Seven parallel beams at 640 mm pitch carry a water tank 4300 wide, and this is one of them. The tank's flat floor lies on top, its underside 150 above the workshop floor. Below are four levelling feet at 600 and 1850 each side of the middle. Their pads are 80 mm square with tops at 70, and their M24 spindles rise 40 above the pads.

On the most loaded beams, posts press down through the floor with 4.8 kN at 22 and 2058 from the middle and 8.8 kN at 694 and 1386, on each side. Water and tank add 4.4 kN/m. The beam stands wet, and 84 are needed a year.

Floor and pads leave exactly 80 mm of height, so width and wall are what I can choose. A 100 x 80 x 4 hollow section in S235 covers the 80 mm pads with 10 to spare on each side for the weld.

The worst span is the 1250 between outer and inner foot. Taken as a simple beam it sees about 2.9 kN m from the posts and 0.8 from the water. The section modulus is about 34 cm³, so the stress stays near 110 MPa, under half of yield. The real beam runs on over its feet, which helps.

It is sawn to 4300, the full width of the tank, so the posts at 2058 also stand over steel. Four 25 mm holes in the lower wall let the spindles rise inside; the upper wall stays whole under the tank. Paint goes on after the pads are welded. It does not reach the inside, and a tube with open ends would let in the wet and rust from within, unseen. So a steel cap 96 x 76 x 3 closes each end, welded tight all round before painting; the spindles fill the holes in the pads. The cap stays 2 inside the tube's edge, which leaves a ledge for the weld. With both caps the beam is 4306 long, and stands 3 past the tank at each end.

The model, in build123d:

```python
"""Bearer. X runs along it from its middle; z = 0 is its mid-height, 110 above the workshop floor."""

from build123d import *

X, Y, Z = Vector(1, 0, 0), Vector(0, 1, 0), Vector(0, 0, 1)


def both(v):
    return (-v, v)


def grid(xs, ys, zs):
    xs, ys, zs = (v if isinstance(v, tuple) else (v,) for v in (xs, ys, zs))
    return [Vector(x, y, z) for x in xs for y in ys for z in zs]


PAD_THICK = 25
FOOT_TOP = 45
TANK_X = 2150
FLOOR_Z = 150
BEARER_FEET = (-1850, -600, 600, 1850)
END_CAP = 3


def facing(point, out):
    return Location(Plane(origin=point, z_dir=out))


def rod(points, out, d, length, mode=Mode.ADD):
    """Cylinders that stand on the points."""
    with Locations(*[facing(p, out) for p in (points if isinstance(points, list) else [points])]):
        Cylinder(d / 2, length, align=(Align.CENTER, Align.CENTER, Align.MIN), mode=mode)


def bore(points, out, d, depth):
    rod(points, -out, d, depth, Mode.SUBTRACT)


def slab(sketch, normal, span, mode=Mode.ADD):
    """A sketch in (y, z), (x, z) or (x, y), extruded along X, Y or Z over the span."""
    plane = Plane.YZ if normal == X else Plane.XZ if normal == Y else Plane.XY
    extrude(Pos(normal * span[0]) * (plane * sketch), amount=span[1] - span[0], dir=normal, mode=mode)


def hollow(w, h, wall):
    """The section of a cold-formed tube."""
    with BuildSketch() as s:
        RectangleRounded(w, h, 2 * wall)
        RectangleRounded(w - 2 * wall, h - 2 * wall, wall, mode=Mode.SUBTRACT)
    return s.sketch


def cap(w, h, wall):
    """The plate that closes such a tube, 2 inside its edge all round for the weld."""
    with BuildSketch() as s:
        RectangleRounded(w - 4, h - 4, 2 * wall - 2)
    return s.sketch


with BuildPart() as p:
    slab(hollow(100, FLOOR_Z - FOOT_TOP - PAD_THICK, 4), X, both(TANK_X))
    bore(grid(BEARER_FEET, 0, -40), -Z, 25, 4)
    # Welded tight all round before painting, to keep the wet out of the tube
    for span in ((-TANK_X - END_CAP, -TANK_X), (TANK_X, TANK_X + END_CAP)):
        slab(cap(100, FLOOR_Z - FOOT_TOP - PAD_THICK, 4), X, span)

result = p.part
```
